The drive wheels of a floor robot need a tyre with a rolling diameter of 70 mm. It goes on a plastic rim 60 mm across and 19 wide, which falls by 0.1 mm on the radius toward each edge. The rim carries two rows of 11 lugs, each 1.2 high and 4 wide. They run from either edge to the middle, and one row is turned 8.2° against the other. The tyre must neither creep round nor walk off sideways. It carries 12 N, with knocks of 60 N, and pushes with up to 18 N when it climbs the edge of an 18 mm door sill. Floors are wet tiles, wood and carpet. Measured from the wheel's centre, the arch is 36.4 mm away and the wheel's arm 10.5 mm to one side. Two per robot, 2,000,000 a year.

Grip on wet tiles and on a sill's edge asks for soft rubber with edges of its own. Natural rubber, moulded, gives both, and easily takes the 6% stretch over the lugs.

The bore has a radius of 29.4 mm, 0.6 less than the rim, so the tyre sits under 2% of stretch. It narrows toward both edges like the rim. Pockets take the lugs; since each row ends at the middle, the lugs stop the tyre from walking in either direction as well as from turning.

The tread has two staggered rows of 22 grooves, 4.2 mm wide and 2 mm deep. One row always has a block near the floor while the other has a groove, which keeps the roll even. The pockets lie under every second block, where 3.3 mm of rubber remains. Under a groove it would be 1.3 mm. Rounded shoulders of 1.5 mm finish the 19 mm width.

The tyre is moulded 69 mm across, to roll at 70 mm. The rim pushes its bore out by 0.6 mm and the rubber thins by only 0.05 mm, so on the rim the tread stands 0.55 mm further out: 69 + 2 × 0.55 = 70.1 mm across. Moulded at 70 mm, it would stand about 71 mm across, 1 mm too much.

CAD program (CadQuery, mm):

```python
"""Tyre."""

import math
import cadquery as cq

DRAFT = 0.6
TAPER = math.tan(math.radians(DRAFT))
WHEEL_D = 70
WHEEL_W = 19
RIM_D, TREAD_COUNT, TREAD_DEPTH = 60, 22, 2
TYRE_STRETCH = 0.6  # on the radius
TREAD_RISE = 0.5  # on the radius, when the rim stretches the tyre to its rolling diameter
RIM_LUG = (1.2, 4)  # height and width of the lugs that key the tyre


def rim_lugs(side):
    """One row, under every second block of the tread. The two rows end at the middle, and so hold the tyre both ways along the axle."""
    return (
        cq.Workplane("XY")
        .polarArray(RIM_D / 2, 180 / TREAD_COUNT * (side > 0), 360, TREAD_COUNT // 2)
        .rect(2 * RIM_LUG[0], RIM_LUG[1])
        .extrude(side * half)
    )


half, r, bore = WHEEL_W / 2, WHEEL_D / 2 - TREAD_RISE, RIM_D / 2 - TYRE_STRETCH  # drawn free
edge = bore - half * TAPER
tyre = (
    cq.Workplane("XZ")
    .moveTo(edge, -half)
    .lineTo(r - 1.5, -half)
    .tangentArcPoint((r, -half + 1.5), relative=False)
    .lineTo(r, half - 1.5)
    .tangentArcPoint((r - 1.5, half), relative=False)
    .lineTo(edge, half)
    .lineTo(bore, 0)
    .close()
    .revolve(360, (0, 0), (0, 1))
)
for side, start in ((1, 0), (-1, 180 / TREAD_COUNT)):  # two staggered rows of blocks
    grooves = (
        cq.Workplane("XY")
        .polarArray(r, start, 360, TREAD_COUNT)
        .rect(2 * TREAD_DEPTH, 4.2)
        .extrude(side * half)
    )
    tyre = tyre.cut(grooves).cut(rim_lugs(side))

result = tyre
```
